The front cap of a toy plane takes the blow when a child flies it into grass: 41 N, straight back. It also joins the airframe's front end and houses the radio, whose antenna must see out.

Datum: the front edge of the upright spine, on the middle plane, at the wing-root line. x forward, z up.
- Spine with two bonded flanges: 0.66 mm thick, z = -6.5 to 0 at the front edge; its lower edge falls 7.7 degrees toward the rear.
- Wings: 0.22 mm thick, also ending at x = 0. Their undersides rise outward at 17.5 degrees, on a line from z = 2.8 on the middle plane; within 3.1 mm of that plane they curve down into the spine's flanges, at a radius of 4 mm. They reach 6.4 mm to each side at x = 0, and 9.4 at x = -9.7.
- Circuit board: 0.8 mm thick, underside at z = 4.7, 6.6 mm wide at x = -9.5 and 5.9 at its front end, x = 14.5. It runs on aft.
- A battery cover butts against the rear at x = -9.7, above the wings.

The belly slides on the ground in nose-low landings. We build 3,840 a year.

Radio rules out metal and carbon here, and the crash asks for toughness, so the cap is nylon, PA6. At this volume it is moulded: two halves part on the centre plane, and one long slide from behind forms the whole inside.

The main feature is a web on the centre plane, from the spine's front edge to the tip. It is 1.3 mm thick at the spine, wider than the 0.66 mm stack, so the 41 N goes straight into the airframe and not through the glue.

The cap overlaps the wings by about 10 mm and the spine by up to 15. Its wing slots are about 1 mm high, because the slide needs that much steel; epoxy fills the rest. They flare at the mouth to lead the thin edges in. Tapered grooves centre the board as the cap slides on.

The body is 9.6 mm wide, swelling to 14.6 over the leading edges. A 2.2 mm skid below takes nose-low landings.

The model, in build123d:

```python
"""Nose. x runs forward, y to the left, z up; the brief's datum lies at x = 11.5, z = 10.1. The keel is the brief's spine.

NOSE_AT is this origin in the aircraft's own frame, in which ROOT_Z, FRAME_FRONT, KEEL_CORNER_X and WING_Z are given.
"""

import functools
import math
from build123d import *

WING_T = KEEL_T = 0.22
DIHEDRAL = 17.5
ROOT_R = 4
ROOT_Z = 40.1
FRAME_FRONT = 341.5
KEEL_CORNER_X = 93
KEEL_RISE = 7.7
DRAFT = 2
PLAY = 0.15
NOSE_AT = (330, 0, 30)
NOSE_ROWS = [(-4, 0, 4.7, 4.8, 13, 20), (2, 0.8, 4.7, 4.8, 13, 20), (8, 1.7, 4.6, 4.8, 13, 20), (14, 2.7, 4.4, 4.8, 13, 19.6), (20, 3.5, 4.3, 4.8, 12.8, 18.8),
             (26, 4.3, 4, 4.7, 12.5, 18), (31, 4.9, 3.6, 4.5, 12.4, 17.2), (35, 5.4, 2.8, 4.1, 12.4, 16.5), (38, 6.1, 1.8, 3.6, 12.3, 15.8), (40.2, 7.7, 1, 3.2, 12.4, 15.1),
             (41.7, 9.7, 0.7, 2.9, 12.5, 14.6), (42.8, 11.2, 0.6, 2.5, 12.7, 14.1), (43.4, 12.2, 0.6, 1.8, 12.8, 13.5)]
NOSE_REAR = [(2.2, -6), (2.2, 0.8), (-3.3, 4.9), (1.8, 12.6), (1.8, 22)]
SHOULDER_ROWS = [(1, 4.6, 14.4, 10.6, 17.6), (4.5, 6.4, 15, 10.2, 18.2), (9, 7.1, 15.3, 10, 18.4), (13.5, 7.3, 15.2, 10, 18.2), (18, 6.8, 14.8, 10, 17.4),
                 (22.5, 5.6, 14.2, 10.2, 16.4), (27, 3.9, 13.4, 10.8, 15.2)]
SKID_T, SKID_EDGE_R, SKID_CORNER_R, SKID_SLOT_R = 2.2, 0.3, 0.8, 0.2
SKID = [(2.4, 2), (-0.2, -2.5), (0.9, -3.3), (17, -0.2), (29, 2), (37, 3.9), (39.7, 5.3), (40.2, 6.5), (39, 8), (30, 6)]
SKID_SLOTS = [[(6.4, -0.9), (13.5, 0.3), (14.7, 1.8), (7.6, 0.7)], [(17.3, 1), (26.5, 2.4), (27.5, 3.5), (18.4, 2.3)]]
WINDOW, WINDOW_FLOOR = [(1.2, 3.3), (26.4, 4.9), (28.8, 5.8), (30.8, 9.7), (5, 10.6)], 3.6
VENTS = [[(3, 4.1), (12, 4.6), (13.6, 9.5), (5.6, 9.8)], [(13.4, 4.7), (26, 5.6), (27.9, 6.4), (29.2, 9), (15, 9.4)]]
NOSE_ROOM = [(-6, 2.6, 2.9, 15.9, 18.7, 1.9), (12, 4, 2.75, 15.8, 18, 1.8), (20, 4.8, 2.7, 15.7, 17.4, 1.7), (26.2, 5.5, 2.65, 15, 16.3, 1.6), (36, 7.4, 2, 13.8, 15, 1.2), (41, 11, 1, 12.9, 13.6, 0.6)]
SLOT_OPENING, SLOT_LEAD_IN = 1, 0.5  # the slots for keel and wings are as wide as mould steel has to be, and are filled with epoxy
WEB_HALVES, WEB_TOPS = (0.65, 0.95), (11.2, 11.6)  # a web from the keel's front edge to the tip takes a crash
BOARD_T, CONTROL_Z = 0.8, 14.8
CONTROL_OUTLINE = [(-39.9, 3.7), (-33, 3.7), (-32, 3.1), (1, 3.1), (2, 3.3), (26, 2.95)]  # x, half width


def cos(degrees):
    return math.cos(math.radians(degrees))


def tan(degrees):
    return math.tan(math.radians(degrees))


FLANGE_Y = KEEL_T / 2 + WING_T
ROOT_Y = FLANGE_Y + ROOT_R
WING_Z = ROOT_Z + ROOT_R / cos(DIHEDRAL) - ROOT_Y * tan(DIHEDRAL)


def keel_edge(x):
    return (x - KEEL_CORNER_X) * tan(KEEL_RISE)


def across(x, half):
    """A closed outline across x, from the (y, z) corners of its left half."""
    return Wire.make_polygon([(x, y, z) for y, z in half] + [(x, -y, z) for y, z in half[::-1] if y])


def curved(x, runs):
    """A closed outline across x, from the lines and Bezier curves of its left half."""
    return Wire([Edge.make_bezier(*[(x, y, z) for y, z in run]) for run in runs] + [Edge.make_bezier(*[(x, -y, z) for y, z in run[::-1]]) for run in runs[::-1]])


def drafted(points, y0, y1, grow):
    """A prism on a convex outline in x and z, from y0 to y1, whose sides move out by grow on the way."""
    start = Wire.make_polygon([(x, y0, z) for x, z in points])
    end = start.offset_2d(grow, Kind.INTERSECTION).translate((0, y1 - y0, 0))
    return Solid.make_loft([start, end], ruled=True)


def crown(half, low, top, fullness):
    """The rounded top of a section, from its side up to the parting line."""
    return [(half, low), (half, low + fullness * (top - low)), (fullness * half, top - fullness * half * tan(DRAFT)), (0, top)]


@functools.cache
def nose_skin():
    """The nose's outside, with its shoulders, skid and sunk side panels."""
    with BuildPart() as skid:
        with BuildSketch(Plane.XZ) as side_view:
            Polygon(*SKID, align=None)
            fillet(side_view.vertices(), SKID_CORNER_R)
        extrude(amount=SKID_T / 2, both=True)
        fillet(skid.faces().filter_by(Plane.XZ).edges(), SKID_EDGE_R)
        with BuildSketch(Plane.XZ) as slots:
            for slot in SKID_SLOTS:
                Polygon(*slot, align=None)
            fillet(slots.vertices(), SKID_SLOT_R)
        extrude(amount=SKID_T, both=True, mode=Mode.SUBTRACT)
    with BuildPart() as skin:
        add(Solid.make_loft([curved(x, [[(0, low - chine * tan(DRAFT)), (chine, low)], [(chine, low), (half, 0.3 * low + 0.7 * mid), (half, mid)], crown(half, mid, top, 0.6)])
                             for x, low, chine, half, mid, top in NOSE_ROWS]))
        add(Solid.make_loft([curved(x, [[(0, low - 0.5), (3.4, low)], [(3.4, low), (half - 0.5, low + 0.55 * (mid - low)), (half, mid - 0.8), (half, mid)], crown(half, mid, top, 0.6)])
                             for x, half, mid, low, top in SHOULDER_ROWS]))
        with BuildSketch(Plane.XZ):
            Polygon((-9, NOSE_REAR[-1][1]), (-9, NOSE_REAR[0][1]), *NOSE_REAR, align=None)
        extrude(amount=10, both=True, mode=Mode.SUBTRACT)
        add(skid.part)
        for side in (1, -1):
            add(drafted(WINDOW, side * WINDOW_FLOOR, side * 8, 0.25), mode=Mode.SUBTRACT)
    return skin.part


@functools.cache
def nose_room():
    """What the long slide leaves free: the chamber on both sides of the web, the board's grooves and the slots for keel and wings, with their lead-ins."""
    x0, _, z0 = NOSE_AT
    rear, mouth, tip, (end, end_half) = NOSE_ROOM[0][0], NOSE_REAR[-1][0], FRAME_FRONT - x0, CONTROL_OUTLINE[-1]
    wing = lambda y: WING_Z - z0 + y * tan(DIHEDRAL)
    with BuildPart() as room:
        add(Solid.make_loft([across(x, [(half, floor), (half, eaves), (ridge, roof)]) for x, floor, half, eaves, roof, ridge in NOSE_ROOM], ruled=True))
        add(Solid.make_loft([across(x, [(half, 0), (half, top)]) for x, half, top in zip((tip, NOSE_ROOM[-1][0] + 1), WEB_HALVES, WEB_TOPS)], ruled=True), mode=Mode.SUBTRACT)
        add(Solid.make_loft([across(x, [(half, CONTROL_Z - play), (half, CONTROL_Z + BOARD_T + play + PLAY)]) for x, half, play in ((rear, 3.65, 0.3), (end, end_half + PLAY, 0))], ruled=True))
        add(Solid.make_loft([across(x, [(FLANGE_Y + play, keel_edge(x0 + x) - z0), (FLANGE_Y + play, 6)])
                             for x, play in ((rear, 2 * PLAY + SLOT_LEAD_IN + 0.1), (0, 2 * PLAY + SLOT_LEAD_IN), (mouth, 2 * PLAY), (tip, PLAY))], ruled=True))
        add(Solid.make_loft([across(x, [(2, wing(2) - 0.5 - play - lead), (3.4, wing(3.4) - play - lead), (9, wing(9) - play - lead), (9, wing(9) + SLOT_OPENING + play), (2, wing(2) + SLOT_OPENING + play)])
                             for x, play, lead in ((rear, 0.18, SLOT_LEAD_IN), (mouth, 0.1, SLOT_LEAD_IN), (mouth + 3 * SLOT_LEAD_IN, 0.085, 0), (tip, 0.01, 0))], ruled=True))
    return room.part


def nose_vents(side):
    return [drafted(vent, side * 1.4, side * 4.2, 0.1) for vent in VENTS]


with BuildPart() as nose:
    add(nose_skin())
    add(nose_room(), mode=Mode.SUBTRACT)
    add(nose_vents(1) + nose_vents(-1), mode=Mode.SUBTRACT)

result = nose.part
```
